Two cables drive the tail of a robotic fish. Each is pulled by a post on a swinging arm, and must not be kinked as the post turns.

Datum: the post's vertical axis, with Z = 0 at the cable.

- Post: a 3 mm bore from Z 2.8 up to Z 17.1, both ends open, the lower edge chamfered by 0.3.
- Cable: 1.5 mm over its jacket, horizontal, leaving toward the tail. Ahead of the part it ends in a sleeve 3 mm wide, which pulls on this part.
- When slack, the cable must slide forward through the part.
- Rotation in the post: ±20°, at up to 3.5 Hz, greased.
- Pull: 93 N at worst.
- The servo's case comes within 4 mm of the post's axis at full swing.
- The part must not drop out. Above the post there is room up to Z 20.
- Ten a year, working in air inside a sealed housing.

The stem is what the pull tries to bend. It is 2.96 mm thick, which leaves 0.04 to turn in. The post supports it from Z 3.1, so it sees 93 × 3.1 / 2.55 = about 113 N/mm². Stainless 303 bears that, runs well in an aluminium or steel bore with grease, and turns easily.

The head is 6 mm wide, from Z -2.2 to 2.7. That keeps 0.1 mm of play under the post and 1 mm to the servo's case at full swing. A fillet of 0.3 at the stem's root fits inside the post's chamfer.

The cable's hole is 1.7 mm, so the jacket slides while the 3 mm sleeve cannot pass. Its mouth toward the tail is flared to 2.3, which spares the jacket where the cable leaves.

A groove 1.9 mm in diameter, just above the post, takes a standard E-clip. It carries only the part's own weight. Everything but the cross hole is turned in one set-up.

The part in FreeCAD (millimetres):

```python
"""Swivel. The cable runs through its head, on z = 0."""

import FreeCAD as App
import Part
from FreeCAD import Vector

TAIL_SERVO_UP, TAIL_SERVO_COLLAR_H = 10, 1.6  # standard size, 25-tooth spline
HORN_GAP = 0.5  # between a servo's collar and its horn
TAIL_HORN_HEIGHT, TAIL_HORN_T = 5, 2  # stock aluminium disc
EAR_Z = 2
YOKE_CHAMFER = 0.3
YOKE_T = TAIL_HORN_HEIGHT - TAIL_HORN_T
YOKE_Z = EAR_Z + TAIL_SERVO_UP + TAIL_SERVO_COLLAR_H + HORN_GAP
YOKE_TOP = YOKE_Z + YOKE_T
POST_Z = 2.8
POST_BORE = 3
SWIVEL_D, SWIVEL_Z, SWIVEL_PLAY = 6, -2.2, 0.1  # it turns in its post, greased, and keeps the cable straight
STEM_D, STEM_TOP = POST_BORE - 0.04, YOKE_TOP + 1.5
CLIP_GROOVE = 1.9
CLIP_GROOVE_W = 0.55
CABLE_HOLE, CABLE_MOUTH = 1.7, 2.3  # in the swivel: slack, the cable slides forward through it


def rims(shape, d, z):
    """The circular edges of diameter d at height z."""
    return [e for e in shape.Edges
            if isinstance(e.Curve, Part.Circle)
            and abs(e.Curve.Radius - d / 2) < 1e-4
            and abs(e.Curve.Center.z - z) < 1e-4]


head_top = POST_Z - SWIVEL_PLAY
head = Part.makeCylinder(SWIVEL_D / 2, head_top - SWIVEL_Z, Vector(0, 0, SWIVEL_Z))
stem = Part.makeCylinder(STEM_D / 2, STEM_TOP)
swivel = head.fuse(stem).removeSplitter()
swivel = swivel.makeFillet(YOKE_CHAMFER, rims(swivel, STEM_D, head_top))
swivel = swivel.makeChamfer(YOKE_CHAMFER, rims(swivel, SWIVEL_D, head_top) + rims(swivel, STEM_D, STEM_TOP))

# groove for the E-clip DIN 6799 1.9
groove = Part.makeCylinder(STEM_D, CLIP_GROOVE_W, Vector(0, 0, YOKE_TOP))
groove = groove.cut(Part.makeCylinder(CLIP_GROOVE / 2, CLIP_GROOVE_W, Vector(0, 0, YOKE_TOP)))
swivel = swivel.cut(groove)

# the mouth is flared toward the tail
aft = Vector(1, 0, 0)
hole = Part.makeCylinder(CABLE_HOLE / 2, 2 * SWIVEL_D, Vector(-SWIVEL_D, 0, 0), aft)
mouth = Part.makeCone(0, SWIVEL_D / 2, SWIVEL_D / 2, Vector((SWIVEL_D - CABLE_MOUTH) / 2, 0, 0), aft)
swivel = swivel.cut(hole).cut(mouth)

result = swivel
Part.show(result)
```
